- The part joins a gearmotor's shaft to the plastic drive wheel of a robotic mower. 40,000 a year.
- Datum: the shaft's shoulder, outboard positive.
- Shaft: from −20.5 to 0 it is 11 mm round with two flats 9 mm apart; behind that it widens to 12 mm. An M8 thread runs from 0 to 16.8.
- An M8 lock nut, about 9 mm high, on a 16 x 1.6 mm washer clamps the part to the shoulder.
- The wheel's rim, glass-filled polypropylene, is moulded round the part. Its web lies from 0 to 3.5; behind the web a boss 30 mm across runs back to −13.5.
- Torque: 4 N m for hours, 8 N m at peak, both ways. The clamping must not relax with time.
- Wet grass and fertiliser.

Plastic under a nut creeps, so the clamped path has to be metal from nut to shoulder. That makes this a small steel piece with a flatted socket, and at 40,000 a year it is cold-formed like a nut, from C10C, then zinc-plated.

The socket is 11.1 mm round and 9.1 mm across its flats, 20 mm deep, with a 45° lead-in. At 8 N m the flats' edges see about 65 MPa over the 18.5 mm behind the lead-in. The socket's floor is 3.8 mm thick with an 8.4 mm hole; the nut squeezes it against the shoulder. It ends 0.3 mm outside the web, so the washer bears on steel.

Outside, a hexagon 22 mm across flats and 10 mm long drives the rim. At 8 N m it presses on the plastic with about 10 MPa. On both sides of it the body is 17 mm round, so the plastic closes over the hexagon's ends and can't slide off.

The model, in CadQuery:

```python
"""Wheel hub. Stands in the rim's mould. The nut clamps it to the shaft's shoulder, steel on steel; its hexagon drives the rim. z runs outboard, and the shoulder, the brief's datum, is at z = 15."""

import math
import cadquery as cq

SHAFT_TIP = 11
SHAFT_FLATS = 9
WEB = (15, 18.5)
SLEEVE_D, SLEEVE_Z, SLEEVE_AF, SLEEVE_HEX, SLEEVE_PLAY, SLEEVE_LEAD = 17, (-5, WEB[1] + 0.3), 22, 10, 0.1, 1.5  # the steel hub


def peg(d, z0, z1):
    """A round boss or pin, d across."""
    return cq.Workplane("XY", origin=(0, 0, z0)).circle(d / 2).extrude(z1 - z0)


def flats(d, across_flats, z0, z1):
    """A round with two flats."""
    return peg(d, z0, z1).intersect(
        cq.Workplane("XY", origin=(0, 0, z0)).rect(2 * d, across_flats).extrude(z1 - z0)
    )


def hub_blank():
    return (
        cq.Workplane("XY", origin=(0, 0, WEB[0]))
        .polygon(6, SLEEVE_AF / math.cos(math.radians(30)))
        .extrude(-SLEEVE_HEX)
        .union(peg(SLEEVE_D, *SLEEVE_Z))
    )


mouth, r = SLEEVE_Z[0], (SHAFT_TIP + SLEEVE_PLAY) / 2
lead = (
    cq.Workplane("XZ")
    .polyline([
        (0, mouth),
        (SHAFT_FLATS / 2 + SLEEVE_LEAD, mouth),
        (SHAFT_FLATS / 2, mouth + SLEEVE_LEAD),
        (0, mouth + SLEEVE_LEAD),
    ])
    .close()
    .revolve(360, (0, 0, 0), (0, 1, 0))
)
hub = (
    hub_blank()
    .cut(flats(2 * r, SHAFT_FLATS + SLEEVE_PLAY, mouth, WEB[0]))
    .cut(peg(8.4, *SLEEVE_Z))
    .cut(lead)
)

result = hub
```
